This is the front of a robot's head, the frame round its glass face. Origin in the middle of the face, y up, depth inward.

The glass is 2 mm thick, a rounded 281.4 × 177.4 mm, and must lie flush. Bonded behind it is a display of 229 × 134 × 3.5 mm. A flat plate inside, its face at depth 12, has screw holes at (±125, ±24). A camera lens, 7 mm, looks out at y 78. Six microphones, 20 mm apart, face upward at y 84.4, depth 22, on a 112 × 12 bar with a 4 mm foam gasket that wants to be squeezed by about a third. The rear shell meets the frame at depth 36.

The neck enters from below in a slot 70 mm wide. A finger guard on it, 43 in radius and 65 wide, in the middle of the slot, swings round an axis at y -42, depth 74; no finger may get past. The head sees -20 °C in transport. 1,500 a year.

Glass and plastic shrink differently, and this decides the front. Over 40 K the frame closes in by about 80 × 10⁻⁶ × 40 × 141 = 0.45 mm at each end, so the glass has 0.6 mm of air round it inside a 1.2 mm rim. It rests on a dry ledge that holds it flush. Silicone fills a channel up to 6 mm wide and 0.8 deep in that ledge, thick enough to shear without tearing. The display's window has 1.5 mm of room, so the frame never presses on the panel.

The frame is moulded in ABS with 2.7 mm walls. Four bosses end at depth 12 for the plate. Above the microphones the inside has a flat land at y 87.2, which squeezes the gasket from 4 to 2.8 mm; six 2 mm ports are drilled there in a jig.

Behind the chin a pocket with 1.4 mm walls keeps fingers out: its roof reaches to within 1 or 2 mm of the swinging guard, and its sides stand 3.5 mm from the guard's ends. A lip at the seam centres the rear shell.

CAD program (build123d, mm):

```python
"""Head frame."""

import math
from functools import cache
from build123d import *

FACE_W, FACE_H, FACE_N, FACE_T, FACE_RIM = 285, 181, 3.25, 2, 1.2  # the glass lies in a rim of the frame
BED_W, BED_T, BED_DAM = 6, 0.8, 1  # the silicone's channel inside the rim, and the dam that keeps it from the display's corners
WALL = 2.7
DRAFT = 1
NOTCH_W = 70
NOTCH_START = 22
CHIN_Y = -59.5
CHIN_DEPTH = 33.5
CHIN_SIDE = 42
GUARD_T = 1.4
PILOT_D = 2.35
BOSS_D = 6
FLOOR_T = 2.5
HEAD_SEAM = 36
PLATE_DEPTH = 12
DISPLAY_W, DISPLAY_H, DISPLAY_T = 229, 134, 3.5  # outline of a narrow-border 10.1 inch 16:9 panel, with its touch sensor
DISPLAY_GAP = 1.5  # wider than the glass's, so that the frame never bears on the panel
FRAME_BOSSES = [(x, y) for x in (-125, 125) for y in (-24, 24)]
CAMERA_Y = 78
MIC_PITCH = 20
MIC_DEPTH = 22
MIC_PORT = 2
MIC_SIZE = (112, 12)
MIC_LAND = 87.2
DOWN = (0, 0, -1)
BACK = (0, 1, 0)
SIDES = (1, -1)


def cone(at, way, d, length, draft=DRAFT):
    """A pin of diameter d at its start, which widens by the draft along its way."""
    plane = Plane(origin=at, z_dir=way)
    if not draft:
        return Solid.make_cylinder(d / 2, length, plane)
    return Solid.make_cone(d / 2, d / 2 + length * math.tan(math.radians(draft)), length, plane)


def pilot(at, way, depth, d=PILOT_D):
    """The cored hole for an ST2.9 screw."""
    return cone(at, way, d, depth, -0.5)


def block(x0, x1, y0, y1, z0, z1):
    return Solid.make_box(abs(x1 - x0), abs(y1 - y0), abs(z1 - z0), Plane((min(x0, x1), min(y0, y1), min(z0, z1))))


def rib(plane, length, thickness, height, draft=0.7):
    """A rib that is thinnest on the plane and thickens along its normal."""
    grow = 2 * height * math.tan(math.radians(draft))
    return Solid.make_loft([Wire.make_rect(length, thickness, plane), Wire.make_rect(length + grow, thickness + grow, plane.offset(height))], True)


def polar(radius, angles=(45, 135, 225, 315)):
    return [(radius * math.cos(math.radians(a)), radius * math.sin(math.radians(a))) for a in angles]


def outline(row, start=0, sweep=360):
    """One section of a skin: all round, or an arc of it closed by its chord."""
    z, width, front, back, n = row
    whole = sweep == 360
    count = 32 if whole else 16
    depth = back if whole or math.sin(math.radians(start + sweep / 2)) > 0 else front
    points = []
    for k in range(count + (not whole)):
        c, s = polar(1, [start + sweep * k / count])[0]
        reach = (abs(c) ** n + abs(s) ** n) ** (-1 / n)
        points.append(Vector(width * c * reach, depth * s * reach, z))
    curve = Edge.make_spline(points, periodic=whole, parameters=list(range(count + 1)))
    return Wire([curve] if whole else [curve, Edge.make_line(points[-1], points[0])])


def face_outline(z, grow):
    return outline((z, FACE_W / 2 + grow, FACE_H / 2 + grow, FACE_H / 2 + grow, FACE_N))


def moulding(outside, inside):
    """A shell is what the cavity (outside) and the core (inside) both leave."""
    with BuildPart() as shell:
        add(outside)
        add(inside, mode=Mode.INTERSECT)
    return shell.part


FRAME_GROW = 0.8  # how much the frame widens from the face to the seam
DISPLAY_WELL = FACE_T + DISPLAY_T + 0.5


def glass_bed():
    """A channel all round the ledge gives the silicone its thickness; the dry ledge inside it holds the glass flush."""
    top, bottom = FACE_T, FACE_T + BED_T
    with BuildPart() as bed:
        add(Solid.make_loft([face_outline(top, -FACE_RIM), face_outline(bottom, -FACE_RIM - 0.3)], True))
        add(Solid.make_loft([face_outline(top, -FACE_RIM - BED_W), face_outline(bottom, 0.3 - FACE_RIM - BED_W)], True), mode=Mode.SUBTRACT)
        with BuildSketch(Plane.XY.offset(top)):
            edge = DISPLAY_GAP + BED_DAM
            RectangleRounded(DISPLAY_W + 2 * edge, DISPLAY_H + 2 * edge, edge)
        extrude(amount=BED_T, taper=-3 * DRAFT, mode=Mode.SUBTRACT)
    return bed.part


@cache
def frame_outside():
    with BuildPart() as part:
        add(Solid.make_loft([face_outline(0, 0), face_outline(HEAD_SEAM + 8, FRAME_GROW + 0.2)], True))
        add(Solid.make_loft([face_outline(-1, 0.1 - FACE_RIM), face_outline(FACE_T, -FACE_RIM)], True), mode=Mode.SUBTRACT)
        add(glass_bed(), mode=Mode.SUBTRACT)
        with BuildSketch(Plane.XY.offset(DISPLAY_WELL)):
            RectangleRounded(DISPLAY_W + 2 * DISPLAY_GAP, DISPLAY_H + 2 * DISPLAY_GAP, DISPLAY_GAP)
        extrude(amount=FACE_T - DISPLAY_WELL, taper=-DRAFT, mode=Mode.SUBTRACT)
    return part.part


def chin_guard():
    """A pocket behind the chin: its roof ends close to the swinging finger guard, and its sides meet those of the rear shell's slot."""
    floor, back, side = FACE_T + FLOOR_T, DISPLAY_WELL + FLOOR_T, NOTCH_W / 2 + 1
    low, step = -FACE_H / 2 - 1, -DISPLAY_H / 2 - DISPLAY_GAP - 2.2
    with BuildPart() as guard:
        add(rib(Plane((0, CHIN_Y - GUARD_T / 2, CHIN_DEPTH), (1, 0, 0), DOWN), 2 * side + GUARD_T, GUARD_T, CHIN_DEPTH - back + 1, 0.6))
        for s in SIDES:
            add(rib(Plane((s * (side + GUARD_T / 2), (CHIN_Y + low) / 2, HEAD_SEAM), BACK, DOWN), CHIN_Y - low, GUARD_T, HEAD_SEAM - floor + 1, 0.6))
            add(rib(Plane((s * (side + GUARD_T / 2), CHIN_Y - 7.5, CHIN_SIDE), BACK, DOWN), 14, GUARD_T - 0.2, CHIN_SIDE - HEAD_SEAM + 1, 0.6))
        add(rib(Plane((0, (CHIN_Y + step) / 2, back), (1, 0, 0), DOWN), 2 * (side + GUARD_T) + 1, CHIN_Y - step + 1, back - floor + 1, DRAFT))
    return guard.part


@cache
def frame_inside():
    floor = FACE_T + FLOOR_T
    with BuildPart() as part:
        add(block(-160, 160, -110, 110, -1, HEAD_SEAM))
        add(Solid.make_loft([face_outline(HEAD_SEAM, FRAME_GROW - 1.6), face_outline(HEAD_SEAM + 2.8, FRAME_GROW - 1.8)], True))  # lip
        with BuildSketch(Plane.XZ.offset(FACE_H / 2 - 10)) as notch:
            Polygon((1 - NOTCH_W / 2, NOTCH_START), (NOTCH_W / 2 - 1, NOTCH_START), (NOTCH_W / 2 + 1, HEAD_SEAM + 4), (-NOTCH_W / 2 - 1, HEAD_SEAM + 4), align=None)
            fillet(notch.vertices().group_by(Axis.Y)[0], 4)
        extrude(amount=15, mode=Mode.SUBTRACT)
        add(Solid.make_loft([face_outline(floor, -WALL), face_outline(HEAD_SEAM + 4, FRAME_GROW - WALL - 0.2)], True), mode=Mode.SUBTRACT)
        add(chin_guard())
        with BuildSketch(Plane.YZ):  # land for the microphones' gasket, with a ramp that leads it in
            end, slope = MIC_DEPTH + MIC_SIZE[1] / 2, math.tan(math.radians(DRAFT))
            Polygon((MIC_LAND - (MIC_DEPTH - floor + 1) * slope, floor - 1), (FACE_H / 2, floor - 1), (FACE_H / 2, HEAD_SEAM - 1), (MIC_LAND + 1.6, HEAD_SEAM - 1),
                    (MIC_LAND + (end - MIC_DEPTH) * slope, end), align=None)
        extrude(amount=MIC_SIZE[0] / 2, both=True)
        add([cone((x, y, PLATE_DEPTH), (0, 0, -1), BOSS_D, PLATE_DEPTH - floor + 1) for x, y in FRAME_BOSSES])
        add([pilot((x, y, PLATE_DEPTH), (0, 0, -1), 8.2) for x, y in FRAME_BOSSES], mode=Mode.SUBTRACT)
        add(cone((0, CAMERA_Y, floor), DOWN, 7.6, floor, 0), mode=Mode.SUBTRACT)
    return part.part


MIC_X = [(k - 2.5) * MIC_PITCH for k in range(6)]
MIC_PORTS = [(x, FACE_H / 2 + 1, MIC_DEPTH) for x in MIC_X]

with BuildPart() as part:
    add(moulding(frame_outside(), frame_inside()))
    add([cone(at, (0, -1, 0), MIC_PORT, 7, 0) for at in MIC_PORTS], mode=Mode.SUBTRACT)

result = part.part
```
